A belt runs under the engine stand of a mower, and the stand's front end is open. Fingers, sticks and stones must be kept out.

The stand is a hat-shaped channel of 4 mm steel that is bolted down on a flat deck. Taking the deck's top as datum, the stand's top face is at 40 mm and its outer sides are 125 mm to either side of the middle. The folds between top and sides have an outside radius of 8 mm. The nearest moving part is a pulley, 57 mm behind the open end.

Your part is fixed to the stand for good and comes off the deck with it. It carries no working load but is hit by debris, and it gets wet. 400 a year.

The opening is flat and never has to be reached from the front, so a plain plate welded across it is the simplest guard. It is laser-cut from the stand's own stock, 4 mm S355, and shrugs off stones and sticks.

The plate is 250 mm wide and covers the edges of the channel, which leaves room for a weld along the top and both sides. Its upper corners have the 8 mm radius of the stand's folds, so nothing sticks out.

The lower edge stops 1 mm above the deck. The stand's feet then bear fully when they are bolted down, even if the weld pulls the plate a little, and the gap is too small for a finger or a stone that matters. The lower corners are rounded by 2 mm.

The model, in FreeCAD:

```python
"""Front belt guard. Closes the stand's front end. Drawn lying flat: y is up, with the deck's top at y = 231, and the face at z = 0 lies against the stand"""

import FreeCAD as App
import Part
from FreeCAD import Vector

PLATE = 4  # the stand's stock
DECK_Z = 231
STAND_H = 40
STAND_Y = 125
ENGINE_Z = DECK_Z + STAND_H


def upright_edges(shape, y):
    """The edges along z at the corners at height y."""
    return [
        e for e in shape.Edges
        if e.BoundBox.ZLength > PLATE / 2 and abs(e.CenterOfMass.y - y) < 0.01
    ]


guard = Part.makeBox(2 * STAND_Y, ENGINE_Z - (DECK_Z + 1), PLATE, Vector(-STAND_Y, DECK_Z + 1, 0))
guard = guard.makeFillet(2, upright_edges(guard, DECK_Z + 1))
guard = guard.makeFillet(8, upright_edges(guard, ENGINE_Z))

result = guard
Part.show(result)
```
